- Turned by hand to raise a vehicle stand's screw; then holds 118 kN at rest.
- Datum: top face of thrust bearing 81111 (bore 55, outside 78), on its axis; mm, z up.
- Screw: right-hand 30° trapezoidal thread, pitch 5, 37.8 across, root 32.5. It doesn't turn.
- Below the bearing: a well 55.3 across with its floor at z -27.5. The nut must back the top of a key there, at radius 13.3 to 25.3.
- Two fixed dog screws, 4 across, centred at z -20.5 with tips at radius 25, must keep the nut from lifting off. Grease arrives at the same height.
- Four turning pegs, 90° apart: M14 × 1.5 thread reaching 15 deep, then a 118° cone that seats 18 to 19.7 deep.
- The saddle's boss, 48 across, stops on the nut at z 35.
- Hand torque: about 70 Nm on one peg.
- 3,000 a year.

Only 35 mm of height is free above the bearing, so the thread carries on down through it in a 27 mm hub. The 62 mm in all spreads 118 kN over about 12 turns, at roughly 40 MPa on the flanks. The hub ends 0.5 mm above the well's floor, so it backs the key without rubbing.

One groove in the hub does two jobs. It is 5 mm wide for the 4 mm dogs, so the nut can lift only 0.5 mm, and it takes the grease round to a 3 mm cross hole into the thread. Its 49 mm floor leaves 5.2 mm of steel over the thread.

The collar is 85 mm across. That gives the blind peg holes their depth and stops their drill points 1.5 mm short of the thread.

The nut is S355, turned from bar. The bearing seat and the thread are cut in one chucking, to keep them square.

The model, in CadQuery:

```python
"""Collar nut."""

from math import ceil, radians, tan
import cadquery as cq

SADDLE_ANGLE = -128
NUT_ANGLE = -3
EDGE, DRILL_POINT = 1, tan(radians(31))
PITCH, THREAD_ANGLE, GROOVE_TIP, BACKLASH = 5, 30, 1.8, 0.2
NUT_BORE = 33
NUT_ROOT = 38.5
BEARING_H = 16
UPPER_BORE = 55
HEAD_Z = 303
COLLAR_H = 40
CUP_H = 29
HEAD_H = COLLAR_H + CUP_H
SOCKET_H = 14.5
CUP_DEPTH = 15
CUP_FLOOR = HEAD_H - CUP_DEPTH
KEY_H = 28
WELL_FLOOR = SOCKET_H + KEY_H
PORT_Z = 49.5
NUT_D, NUT_H = 85, 35
NUT_Z = HEAD_Z + CUP_FLOOR + BEARING_H
HUB_D, HUB_H = UPPER_BORE - 0.02, NUT_Z - HEAD_Z - WELL_FLOOR - 0.5
GALLERY_D, GALLERY_W, GALLERY_Z, GREASE_HOLE = 49, 5, HEAD_Z + PORT_Z - NUT_Z, 3
STUB_ANGLES = (0, 90, 180, 270)
STUB_M = 14
STUB_PITCH = 1.5
STUB_TAP = 15.7
STUB_DRILL = 18
STOP_H = 12
SCREW_Z = HEAD_Z + SOCKET_H - STOP_H
NUT_PHASE = (SCREW_Z - NUT_Z + BACKLASH / 2 + PITCH * (0.5 + (NUT_ANGLE - SADDLE_ANGLE) / 360)) % PITCH


def thread_turn(root_d, mouth_d):
    """One turn of the trapezoidal groove."""
    root, mouth = root_d / 2, mouth_d / 2
    half = GROOVE_TIP / 2 + abs(mouth - root) * tan(radians(THREAD_ANGLE / 2))
    path = cq.Wire.makeHelix(PITCH, PITCH, root)
    return (
        cq.Workplane("XZ")
        .polyline([(root, -GROOVE_TIP / 2), (mouth, -half), (mouth, half), (root, GROOVE_TIP / 2)])
        .close()
        .sweep(path, isFrenet=True)
    )


groove = thread_turn(NUT_ROOT, NUT_BORE - EDGE).val()

# seat for the 81111's shaft washer and cage
hub = cq.Workplane("XY").circle(HUB_D / 2).extrude(-HUB_H).faces("<Z").edges().chamfer(EDGE)
bore = cq.Workplane("XY", origin=(0, 0, -HUB_H)).circle(NUT_BORE / 2).extrude(HUB_H + NUT_H)
gallery = (
    cq.Workplane("XY", origin=(0, 0, GALLERY_Z - GALLERY_W / 2))
    .circle(NUT_D / 2)
    .circle(GALLERY_D / 2)
    .extrude(GALLERY_W)
)
grease_hole = cq.Workplane("YZ", origin=(0, 0, GALLERY_Z)).circle(GREASE_HOLE / 2).extrude(GALLERY_D / 2)

part = (
    cq.Workplane("XY")
    .circle(NUT_D / 2)
    .extrude(NUT_H)
    .edges("%CIRCLE")
    .chamfer(EDGE)
    .union(hub)
    .cut(bore)
    .edges(cq.selectors.RadiusNthSelector(0))
    .chamfer(EDGE)
    .cut(gallery)
    .cut(grease_hole)
    .pushPoints([(0, 0, k * PITCH + NUT_PHASE) for k in range(-ceil(HUB_H / PITCH) - 1, ceil(NUT_H / PITCH))])
    .cutEach(lambda loc: groove.moved(loc))
)

# tapped hole with the drill's point
core = (STUB_M - STUB_PITCH) / 2
seat = (
    cq.Workplane("XY", origin=(NUT_D / 2, 0, NUT_H / 2))
    .polyline([
        (0, 0),
        (0, STUB_M / 2),
        (-STUB_TAP, STUB_M / 2),
        (-STUB_TAP, core),
        (-STUB_DRILL, core),
        (-STUB_DRILL - core * DRILL_POINT, 0),
    ])
    .close()
    .revolve(360, (0, 0, 0), (1, 0, 0))
)
for a in STUB_ANGLES:
    part = part.cut(seat.rotate((0, 0, 0), (0, 0, 1), a))

result = part
```
